A robot's front wheel, 60 mm wide, runs on two 6001 bearings (12 mm bore) set flush in its hub's ends, with a 44 mm tube between their inner rings. It stands midway between two 5 mm fork cheeks, 84 mm apart, each with a 16.2 mm hole. Design the fixed axle. It must go in and come out from the outer side, which is open while the robot's skin is off; with the skin on, about 48 mm is free beyond the cheek. An M8 screw and washer hold it at the inner cheek. A spacer there fills the gap and the hole. The fork is bent sheet, so its width varies. If the other front wheel hangs over a gap during a stop, this one carries 1,250 N. Needed: 300 a year.

The axle must not depend on the fork's width. I give it a 16 mm head that slides through the outer cheek and shoulders against the bearing. The screw then draws the bearings, tube and spacer against the inner cheek, wherever the outer one stands. The 11.98 mm shank is 76.5 mm long and ends 0.5 mm inside the inner cheek's face, so the washer bears on the cheek. Bending is 625 N × 18.5 mm / 170 mm³ = 68 MPa, easy for C45. The head is 27 mm long and projects 10 mm beyond the outer cheek. A 4 mm cross hole there takes a bar, which stops the axle turning while the screw is worked and then pulls it out. It is turned from bar and tapped M8, 15 mm deep, and the cross hole is drilled in a jig.

The part in FreeCAD (millimetres):

```python
"""Omni axle. Its shoulder draws bearings, tube and spacer against the inner cheek, so the fork's width needs no fit."""

import FreeCAD as App
import Part
from FreeCAD import Vector

UP = Vector(0, 0, 1)
LEFT = Vector(1, 0, 0)
OMNI_W = 60
FORK_T = 5
FORK_GAP = 84
OMNI_AXLE_D, OMNI_HEAD, OMNI_TOMMY = 12, (16, 27), (4, -22)  # the head passes through the outer cheek, and is turned and drawn out by a bar in its cross hole
LEAD_IN = 0.5
PITCH = {3: 0.5, 4: 0.7, 5: 0.8, 6: 1, 8: 1.25}


def tapped(body, places, d, depth):
    """Blind threads that start at each place and run down its z, with the core hole three pitches deeper."""
    for place in places:
        body = body.cut(Part.makeCylinder(d / 2, depth, place, -UP))
        body = body.cut(Part.makeCylinder(core_drill(d) / 2, depth + 3 * PITCH[d], place, -UP))
    return body


def core_drill(d):
    return round(d - PITCH[d] + 0.01, 1)


def turned(points):
    """The half section through (diameter, z) points, to be revolved about z."""
    corners = [Vector(d / 2, 0, z) for d, z in points]
    return Part.Face(Part.makePolygon(corners + corners[:1]))


def shaft_section(start, steps):
    """A shaft through (diameter, end) steps from start, chamfered at both ends and where a step leads on to a seat; a slight step is a short taper."""
    points, z = [(0, start)], start
    for k, (d, end) in enumerate(steps):
        before, after = steps[k - 1][0] if k else 0, steps[k + 1][0] if k + 1 < len(steps) else 0
        points += [(d - 2 * LEAD_IN, z), (d, z + LEAD_IN)] if d - before > 1.5 else [(d, z + (0 < before - d < 0.5))]
        points += [(d, end - LEAD_IN), (d - 2 * LEAD_IN, end)] if d - after > 1.5 else [(d, end - (0 < after - d < 0.5))]
        z = end
    return points + [(0, z)]


OMNI_ROOM = (FORK_GAP - OMNI_W) / 2
OMNI_AXLE_L = OMNI_W + OMNI_ROOM + FORK_T - 0.5
OMNI_AXLE_SECTION = shaft_section(-OMNI_HEAD[1], [(OMNI_HEAD[0], 0), (OMNI_AXLE_D - 0.02, OMNI_AXLE_L)])

axle = turned(OMNI_AXLE_SECTION).revolve(Vector(0, 0, 0), UP, 360)
axle = tapped(axle, [Vector(0, 0, OMNI_AXLE_L)], 8, 15)
axle = axle.cut(Part.makeCylinder(OMNI_TOMMY[0] / 2, 2 * OMNI_HEAD[0], Vector(-OMNI_HEAD[0], 0, OMNI_TOMMY[1]), LEFT))

result = axle
Part.show(result)
```
